- Guards a motor's shaft end and its key against knocks and rust in transit. The customer pulls it off by hand and throws it away.
- Datum: the shoulder where the shaft steps up to 24 mm, and the shaft axis.
- The shaft is 22 mm across and 37 long from shoulder to tip.
- A key 8 mm wide and 32 long starts at the tip; its top is 14 from the axis.
- It must stay on when the motor is turned tip down, and mustn't scratch a ground surface.
- The front flange's nose, 48 mm across with the shaft seal in it, stands 1 mm behind the shoulder. Nothing else is near.
- 20,000 a year, at the lowest price.

LDPE is soft enough to stretch over a ground shaft without marking it, and moulds in one shot over a plain core. The wall is 1 mm throughout.

The cup is 46 mm long. Its mouth rests on the shoulder and its closed end stands 8 mm beyond the tip, so a knock there meets air first. The bore starts at 22.9 mm and narrows by 0.5° a side for release; at the tip it still clears the shaft by 0.13 mm all round.

Such a loose cup would fall off. Three ribs therefore start 20 mm in and grow toward the closed end, where they bite the shaft's tip by about 0.25 mm. They grip only over the last stretch of the push, and their taper lets the core draw out. A hump covers the key. It is 8.9 mm wide at the mouth, which leaves 0.1 mm a side at the tip after draft, and 18.5 mm high from the axis.

The cup alone doesn't keep rust away. The hump's mouth is open above the shoulder, 8.9 mm wide and 6.5 high, and damp air gets in there. The mouth can't be closed, since the key passes through it. So I keep the rust off with oil: whoever fits the cup first wipes the shaft and key with rust-preventing oil, from the tip to the seal. The cup then keeps hands and packing from rubbing the film away, and the customer wipes it off before mounting a coupling. The ribs slope by only 1.4°, so they hold on an oiled shaft too.

The model, in build123d:

```python
"""Shaft protector. Its ribs grip the shaft's end; the hump covers the key. It goes on over a film of rust-preventing oil."""

import math
from build123d import *

CORE_DRAFT = 2  # degrees; only the default of lean(), which no wall here uses
PROTECTOR_L, PROTECTOR_BORE, PROTECTOR_WALL, PROTECTOR_DRAFT = 46, 22.9, 1, 0.5
PROTECTOR_HUMP = (8.9, 18.5)  # inside: width, and height from the axis
GRIP_RIBS, GRIP_RIB_Z, GRIP_RIB_R = 3, 20, (0.3, 0.9)  # they grip the shaft's tip by 0.25


def lean(height, degrees=CORE_DRAFT):
    """How far a drafted wall moves over its height."""
    return height * math.tan(math.radians(degrees))


def protector_form(wall):
    """The protector's room, or with its wall the outside."""
    r, length = PROTECTOR_BORE / 2 + wall, PROTECTOR_L - PROTECTOR_WALL + wall
    with BuildPart() as form:
        Cone(r, r - lean(length, PROTECTOR_DRAFT), length, align=(Align.CENTER, Align.CENTER, Align.MIN))
        with BuildSketch():
            RectangleRounded(PROTECTOR_HUMP[1] + wall, PROTECTOR_HUMP[0] + 2 * wall, 0.6 + wall / 2, align=(Align.MIN, Align.CENTER))
        extrude(amount=length, taper=PROTECTOR_DRAFT)
    return form.part


with BuildPart() as room:
    add(protector_form(0))
    with Locations((0, 0, GRIP_RIB_Z)):
        with PolarLocations(PROTECTOR_BORE / 2, GRIP_RIBS, 180):
            Cone(*GRIP_RIB_R, PROTECTOR_L - PROTECTOR_WALL - GRIP_RIB_Z, align=(Align.CENTER, Align.CENTER, Align.MIN), mode=Mode.SUBTRACT)
with BuildPart() as protector:
    add(protector_form(PROTECTOR_WALL))
    add(room.part, mode=Mode.SUBTRACT)

result = protector.part
```
